Sun and rain from above disturb a safety laser scanner on an outdoor robot. It needs a roof of its own.

Positions are from the scanner's axis, with x toward its front and z from its underside.

- The scanner covers x −85 to 42 and y ±42.
- Its flat rear block, x −85 to −41 and y ±32, is 75 mm high. Two M4 threads, 9 mm deep, are in its top at x −66, y ±22.
- The round optical head, 76 mm across, ends at z 69. Nothing may come down into its view.
- The robot's tyres shake it at up to 33 Hz. The roof must not ring or touch the head.
- Yearly need: 100.

The rear block stands 6 mm higher than the optical head, so a flat plate on the block clears the head without any folds. I cut it by laser from 3 mm 5052 sheet and coat it black.

It measures 136 × 92 mm and overhangs the scanner by 4 to 5 mm all round, enough to shade it from above and let drips fall clear of the case. The corners have a 10 mm radius.

Two 4.5 mm holes match the threads in the block. From the block's front edge the plate reaches 87 mm forward unsupported, and only the screws, 25 mm behind that edge, hold it down. As a 3 mm aluminium cantilever of 112 mm it rings at about 200 Hz, six times the tyres' 33, so it needs no stiffening lip that might enter the view.

The model, in build123d:

```python
"""Scanner shield. x and y are the scanner's; z = 0 is the plate's underside, 75 above the scanner's."""

from build123d import *

SHIELD_T = 3
SHIELD_SCREWS = [(-66, -22), (-66, 22)]
CLEAR = {3: 3.4, 4: 4.5, 5: 5.5, 6: 6.6, 8: 9, 12: 13}  # ISO 273 clearance holes
DOWN = (Align.CENTER, Align.CENTER, Align.MAX)
SUB = Mode.SUBTRACT


def spots(place, points, z=0):
    """Places at points of a face."""
    return [place * Pos(x, y, z) for x, y in points]


HERE = Location()


def drill(places, d, depth):
    """Holes that go down from each place."""
    with Locations(*places):
        Cylinder(d / 2, depth, align=DOWN, mode=SUB)


def slab(length, width, r, z0, z1, mode=Mode.ADD, at=(0, 0), place=HERE):
    """A block with round upright corners."""
    with BuildSketch(Plane(place * Pos(*at, z0))) as outline:
        RectangleRounded(length, width, r) if r else Rectangle(length, width)
    extrude(outline.sketch, z1 - z0, mode=mode)


with BuildPart() as shield:
    slab(136, 92, 10, 0, SHIELD_T, at=(-22, 0))
    drill(spots(HERE, SHIELD_SCREWS, SHIELD_T), CLEAR[4], SHIELD_T)

result = shield.part
```
